A diffusion pump has one port for filling oil and one for draining it, and each needs a closure that comes out with hand tools and keeps 1 bar of air from a vacuum of 10^-7 mbar. Measured from the port's flat stop face, a mouth 22 mm in diameter extends 12 mm outward; inward there are a recess 18.6 mm in diameter and 2 mm deep for an FKM O-ring of 12.37 x 2.62 mm, a 13 mm relief as far as 4.5 mm, and an M12 x 1.5 thread as far as 21 mm. The inner end meets silicone oil at up to 240 °C, and 600 pieces a year are needed.

The seal should not depend on how hard someone tightens it. The head is 21.5 mm across and stops on the port's face outside the recess, so the ring is always pressed to 2 mm, a squeeze of 24%.

In a 22 mm mouth no spanner fits round that head. It is driven by a 6 mm hexagon socket, 5 mm deep. The socket is broached in a 6.2 mm hole drilled 7 mm deep, and the last 2 mm take the chips. The hole ends level with the head's underside, so the shank stays solid and there is no way through for air.

The shank is 18 mm long. Its first 2.5 mm under the head are plain, because a thread there would cut the ring. The air's push, 0.1 × π/4 × 18.6² = 27 N, drives the plug inward onto its stop, so the thread holds only against the squeezed ring: at most some 10 N per mm round its 47 mm, or 470 N. About 13 mm of thread engages, far more than that needs.

I turn it from 304, which stands the hot oil. The port is 304 too, and threads of the same stainless steel tend to seize on each other, so a bare plug may not come out with hand tools; blackening doesn't surely prevent that. I therefore have the thread plated with 5 µm of silver, over a thin nickel strike so that it adheres, and leave the rest bare. The silver adds 4 × 5 = 20 µm to the pitch diameter; the thread is cut to 6g before plating, which leaves 32 µm for it. The tip has a 1.2 mm chamfer to start the thread.

The part in CadQuery (millimetres):

```python
"""Oil plug."""

import math

import cadquery as cq

GAP = 0.1  # a side, by which the drilled hole is wider than the socket's flats
EDGE = 0.5  # chamfer of turned edges
PLUG_D = 12  # thread M12 x 1.5, cut to 6g, then plated with 0.005 of silver
PLUG_L = 18
PLUG_HEAD_D, PLUG_HEAD_H, PLUG_KEY, PLUG_KEY_L = 21.5, 7, 6, 5

head = cq.Workplane("XY").circle(PLUG_HEAD_D / 2).extrude(PLUG_HEAD_H).faces(">Z").edges().chamfer(EDGE)
shank = cq.Workplane("XY").circle(PLUG_D / 2).extrude(-PLUG_L).faces("<Z").edges().chamfer(PLUG_D / 10)

top = cq.Workplane("XY", origin=(0, 0, PLUG_HEAD_H))
key = top.polygon(6, PLUG_KEY / math.cos(math.pi / 6)).extrude(-PLUG_KEY_L)
bore = top.circle(PLUG_KEY / 2 + GAP).extrude(-PLUG_HEAD_H)

result = head.union(shank).cut(key).cut(bore)
```
